A thermoformed plastic cover of about 4 kg shields the controls on the outside of an aerial lift's bucket, and this part ties its two side walls to the bucket at one height; 150 are needed a year. Taking the middle of the part on the bucket's flat wall as datum, the 4.8 mm laminate has two 9 mm holes at 200 mm to either side, reached from inside the bucket, and the cover's side walls, 3 mm thick, have their inner faces 614 mm apart at the bucket and lean inward by 3°, each with one 6.6 mm hole 12.7 mm out from the bucket. It lives outdoors on a truck, and the cover must come off from outside without anyone holding a nut.

Nothing here is heavily loaded, so the part is a length of 25.4 mm square 6061 bar, sawn and drilled. The section is set by its threads: it gives the M6 thread in each end solid metal all round, 16 mm deep, and the two M8 threads the bar's full thickness. With threads in the bar there are no loose nuts, and the cover comes off with one screw a side at each bar.

Both ends are sawn at 3°, so that they lie flat against the leaning walls and the screws don't bend the plastic. The bar is therefore 614 mm long on the bucket's side and 2.7 mm shorter on the outer one. The end threads follow the bevel and stand square to the cover's wall. The M8 threads are 400 mm apart, to match the laminate's holes.

The model, in build123d:

```python
"""Cover bar."""

import math
from collections import namedtuple
from build123d import *

COWL_X = (-285, 335)
COWL_WALL = 3
COWL_DRAFT = 3
COWL_BAR = 25.4
COWL_BOLTS = 400
PITCH = {2.5: 0.45, 3: 0.5, 4: 0.7, 5: 0.8, 6: 1, 8: 1.25, 10: 1.5, 12: 1.75, 16: 1, 18: 1, 20: 1.5, 50: 1, 70: 1, 82: 1, 102: 1}  # fine from M16
DOWN = (Align.CENTER, Align.CENTER, Align.MAX)
FLIP = Rot(180, 0, 0)
Holes = namedtuple("Holes", "spots d depth kind recess", defaults=("plain", None))


def tapped(spots, m, depth):
    return Holes(spots, m, depth, "tapped")


def drill(*patterns):
    """Cuts hole patterns into the part that is being built. A tap drill runs two pitches past its thread."""
    for holes in patterns:
        with Locations(*[spot * Pos(0, 0, 0.5) for spot in holes.spots]):
            Cylinder(holes.d / 2, holes.depth + 0.5, align=DOWN, mode=Mode.SUBTRACT)
            if holes.kind == "tapped":
                Cylinder((holes.d - PITCH[holes.d]) / 2, holes.depth + 0.5 + 2 * PITCH[holes.d], align=DOWN, mode=Mode.SUBTRACT)
            elif holes.kind == "pointed":
                with Locations((0, 0, -holes.depth - 0.5)):
                    Cone(0, holes.d / 2, 0.3 * holes.d, align=DOWN, mode=Mode.SUBTRACT)
            elif holes.kind == "countersunk":
                Cone(1, holes.recess / 2 + 0.5, holes.recess / 2 - 0.5, align=DOWN, mode=Mode.SUBTRACT)
            elif holes.kind == "counterbored":
                Cylinder(holes.recess[0] / 2, holes.recess[1] + 0.5, align=DOWN, mode=Mode.SUBTRACT)


def on_grid(dx, dy, nx, ny, at=Pos()):
    return [at * Pos((i - (nx - 1) / 2) * dx, (k - (ny - 1) / 2) * dy, 0) for i in range(nx) for k in range(ny)]


def lifted(spots, by):
    return [spot * Pos(0, 0, by) for spot in spots]


def outline(corners, plane=Plane.XY):
    """A sketch from corners (x, y) or (x, y, radius)."""
    with BuildSketch(plane) as shape:
        turn = sum(a[0] * b[1] - b[0] * a[1] for a, b in zip(corners, [*corners[1:], corners[0]]))
        Polygon(*[c[:2] for c in (corners if turn > 0 else corners[::-1])], align=None)
        for x, y, radius in (c for c in corners if len(c) == 3):
            fillet(shape.vertices().sort_by_distance((x, y, 0))[0], radius)
    return shape.sketch


COWL_HALF = (COWL_X[1] - COWL_X[0]) / 2
COWL_SIDES = [Pos(side * COWL_HALF, 0, 0) * Rot(0, side * (90 - COWL_DRAFT), 0) * Pos(-side * COWL_BAR / 2, 0, 0) for side in (1, -1)]
COVER_BAR_HOLES = (tapped(lifted(COWL_SIDES, -COWL_WALL), 6, 16), tapped(on_grid(COWL_BOLTS, 0, 2, 1, FLIP), 8, COWL_BAR + 1))
COVER_BAR_HALF, COWL_LEAN = COWL_HALF - COWL_WALL / math.cos(math.radians(COWL_DRAFT)), COWL_BAR * math.tan(math.radians(COWL_DRAFT))

with BuildPart() as bar:
    extrude(outline([(-COVER_BAR_HALF, 0), (COVER_BAR_HALF, 0), (COVER_BAR_HALF - COWL_LEAN, COWL_BAR), (COWL_LEAN - COVER_BAR_HALF, COWL_BAR)], Plane.XZ), COWL_BAR / 2, both=True)
    drill(*COVER_BAR_HOLES)

result = bar.part
```
